Wheels on a toy robot's cross axles need something beside them that keeps them in place along the axle.

- Axle: 4.8 mm across its rounded tips, with 1.84 mm ribs.
- Room along the axle: 8.2 mm, from a fixed frame to the hub of a wheel. The hub is 8.4 mm in diameter and may turn against the piece.
- The outside must stay within one 8 mm grid cell.
- Side load: 2.2 N, when the robot is shoved sideways.
- It must not creep along the axle under that load. A child must be able to slide it with less than 20 N, many times over.
- It may be put on either way round.
- Our best moulds hold 0.01 mm on a fit.
- The toy is used dry, indoors; 800,000 pieces are needed a year.

Friction on the axle has to lie between 2.2 and 20 N, so the hole decides this piece. If it gripped all round, small errors on every flank would add up. I let it grip only the axle's four tips, by 0.02 mm over the middle 2 mm, fading to nothing over the next 1 mm each way. The slots are 1.9 mm wide and clear the ribs. I estimate 11 to 16 N to slide it, to be tested, and this needs a mould that holds 0.01 mm.

ABS is stiff enough to keep that grip. The length is 7.8 mm, which leaves 0.4 mm in the 8.2 mm room. The end flanges are 7.4 mm across, for a broad face against the hub, and the waist is 6.8 mm. That leaves 1 mm of wall over the axle's tips.

Both ends are alike, with a lead-in at each mouth, so it can't go on the wrong way. The gate is on a flange.

CAD program (CadQuery, mm):

```python
"""Bush."""

import math
import cadquery as cq

M = 8  # grid
PLAY = 0.1  # each block stands this far inside its cell
THICK = M - 2 * PLAY  # the bush's length
WIDE = 7.4  # across its end flanges
AXLE, AXLE_RIB = 4.8, 1.84
GRIP, RIB_PLAY = 0.02, 0.06  # a cross hole grips only the four tips of its axle and clears the ribs' flanks: 11 to 16 N to slide, under 10 MPa in the wall
CROSS_LAND = 1
DRAFT = 0.6
LEAD_IN = 0.3


def cross(z, tips=0.0, flanks=0.0):
    """The section of a cross axle, or of a hole that is so much larger, at height z."""
    r, h = (AXLE + tips) / 2, (AXLE_RIB + flanks) / 2
    e = math.sqrt(r**2 - h**2)
    return (
        cq.Workplane("XY", origin=(0, 0, z))
        .moveTo(e, -h)
        .threePointArc((r, 0), (e, h))
        .lineTo(h, h)
        .lineTo(h, e)
        .threePointArc((0, r), (-h, e))
        .lineTo(-h, h)
        .lineTo(-e, h)
        .threePointArc((-r, 0), (-e, -h))
        .lineTo(-h, -h)
        .lineTo(-h, -e)
        .threePointArc((0, -r), (h, -e))
        .lineTo(h, -h)
        .close()
    )


def turned(*corners):
    """A profile of (radius, z), revolved."""
    return cq.Workplane("XZ").polyline(corners).close().revolve(360, (0, 0), (0, 1))


def lean(depth, angle=DRAFT):
    return depth * math.tan(math.radians(angle))


def cross_mouth(half):
    """From the lower end up to a cross hole's grip: the lead-in, and a drafted stretch that guides the axle and begins to grip it over its last 1 mm."""
    depth = half - CROSS_LAND
    guide = cross(-half, 2 * lean(depth) - GRIP, 2 * lean(depth) + RIB_PLAY).extrude(depth, taper=DRAFT)
    lead_in = turned(
        (0, -half),
        (AXLE / 2 + LEAD_IN, -half),
        (AXLE / 2 - LEAD_IN, 2 * LEAD_IN - half),
        (0, 2 * LEAD_IN - half),
    )
    return guide.union(lead_in)


def cross_hole(half=THICK / 2):
    mouth = cross_mouth(half)
    land = cross(-CROSS_LAND, -GRIP, RIB_PLAY).extrude(2 * CROSS_LAND)
    return mouth.union(mouth.mirror("XY")).union(land)


long = THICK

half, waist = long / 2, 3.4
result = turned(
    (0, -half),
    (WIDE / 2, -half),
    (WIDE / 2, 1.1 - half),
    (waist, 1.5 - half),
    (waist, half - 1.5),
    (WIDE / 2, half - 1.1),
    (WIDE / 2, half),
    (0, half),
).cut(cross_hole(half))
```
